The cargo plate of a lifting drone hangs on two cross rails, and we want something soft between plate and rail to keep shocks and vibration apart. One piece per rail, 200 a year.

The rail is a 30 mm round tube, free over 274 mm either side of its middle. Four ring clamps hold the plate to it, at 97 and 200 mm either side of the middle. Each clamp is 12 mm wide and closes to a 41 mm bore.

The sling load of 1,962 N spreads over the eight clamps of both rails. The clamps must neither slide along the rail nor turn on it. Sun, rain and frost all reach this place.

Rubber hose does this without any tooling of its own. EPDM stands sun, rain and frost, and a length is simply cut from extruded stock.

The bore is 29.9 mm, nominally a light grip on the 30 mm rail. The outside is 42 mm, and the clamps squeeze it by 0.5 mm all round; that squeeze holds them against sliding and turning. That leaves 5.5 mm of rubber between metal and metal.

Extruded hose is not that exact: its bore can be out by 0.8 mm and its 6.05 mm wall by 0.4 mm. A wide bore does little harm, since the clamps press the hose onto the rail. But a wall of 5.65 mm leaves only 0.15 mm of squeeze, and the clamps close to a fixed bore and cannot make up for it. So measure the wall before cutting, and use only stock of 5.9 to 6.5 mm, which keeps at least 0.4 mm of squeeze.

On average a clamp carries 1,962/8 = 245 N. Over 30 x 12 mm of rail that is 0.7 MPa, a light load for rubber.

One 420 mm length serves all four clamps. It runs 4 mm past the outer ones, so their edges stay on rubber, and it ends well short of the rail's fittings.

CAD program (CadQuery, mm):

```python
"""Rail sleeve."""

import cadquery as cq

LEG_D = 30
RAIL_SLEEVE_D = 42
RAIL_SLEEVE_L = 420


def tube(d, wall, x0, x1):
    """A tube along x."""
    return (
        cq.Workplane("YZ")
        .workplane(offset=x0)
        .circle(d / 2)
        .circle(d / 2 - wall)
        .extrude(x1 - x0)
    )


RAIL_SLEEVE = (RAIL_SLEEVE_D, (RAIL_SLEEVE_D - LEG_D + 0.1) / 2, -RAIL_SLEEVE_L / 2, RAIL_SLEEVE_L / 2)

result = tube(*RAIL_SLEEVE)
```
